Please design the stator core for a two-pole, single-phase motor with a run capacitor: 230 V, 50 Hz, 0.5 N m at 2,800 rpm. Two phases of enamelled wire, about half a millimetre thick, are laid in from the bore, over film insulation 0.25 mm thick.

The cage rotor inside it is 57.4 mm in diameter and 35 long, and needs an air gap of 0.3. Outside is an aluminium housing with a 110.00 bore, which can be heated for assembly and runs warm in service. A 4 mm pin through the housing wall reaches in to radius 52, 10 mm from the core's fan end. The core must neither turn nor creep at any temperature.

Alternating flux calls for thin sheets, so the core is a stack of 70 stampings in 0.5 mm M400-50A, 35 long like the rotor. The bore is 58, which gives the 0.3 gap.

I use 24 slots, 4.6 wide with parallel sides and round bottoms, from radius 30 to 44. Their 2 mm mouths let the wire in one strand at a time. The teeth are about 3.3 wide at their narrowest. Half a pole's flux, 12 x 3.3 x 0.64 / 2 = 13 mm of tooth, returns through the 11 mm yoke, so the yoke works a little harder than the teeth.

The outside is 110.09, a shrink fit in the housing. Aluminium grows faster than steel, and some 70 K of warming would free the core, so a 4 mm hole, 3 deep, takes the pin.

The part in CadQuery (millimetres):

```python
"""Stator core."""

import cadquery as cq

PAD_X = 62
STATOR_D = 110
STATOR_BORE = 58
CORE_L = 35
SLOTS = 24
SLOT_W = 4.6
SLOT_IN = 30
SLOT_OUT = 44
STATOR_PIN_D, STATOR_PIN_L, STATOR_PIN_Z = 4, 10, 10  # holds the core when the housing is hot
STATOR_PIN = cq.Plane(origin=(PAD_X, 0, STATOR_PIN_Z), xDir=(0, 1, 0), normal=(-1, 0, 0))  # in the core's coordinates


def stator_slot():
    r = SLOT_W / 2
    return (
        cq.Workplane("XY")
        .moveTo(SLOT_IN - 2, -1)
        .lineTo(SLOT_IN, -1)
        .lineTo(SLOT_IN, -r)
        .lineTo(SLOT_OUT - r, -r)
        .threePointArc((SLOT_OUT, 0), (SLOT_OUT - r, r))
        .lineTo(SLOT_IN, r)
        .lineTo(SLOT_IN, 1)
        .lineTo(SLOT_IN - 2, 1)
        .close()
        .extrude(CORE_L)
    )


def stator_stack():
    slot = stator_slot().val()
    slots = (
        cq.Workplane("XY")
        .polarArray(0, 0, 360, SLOTS)
        .eachpoint(lambda loc: slot.moved(loc))
    )
    return (
        cq.Workplane("XY")
        .circle((STATOR_D + 0.09) / 2)
        .circle(STATOR_BORE / 2)
        .extrude(CORE_L)
        .cut(slots)
    )


pin_hole = cq.Workplane(STATOR_PIN).circle(STATOR_PIN_D / 2).extrude(STATOR_PIN_L)

result = stator_stack().cut(pin_hole)
```
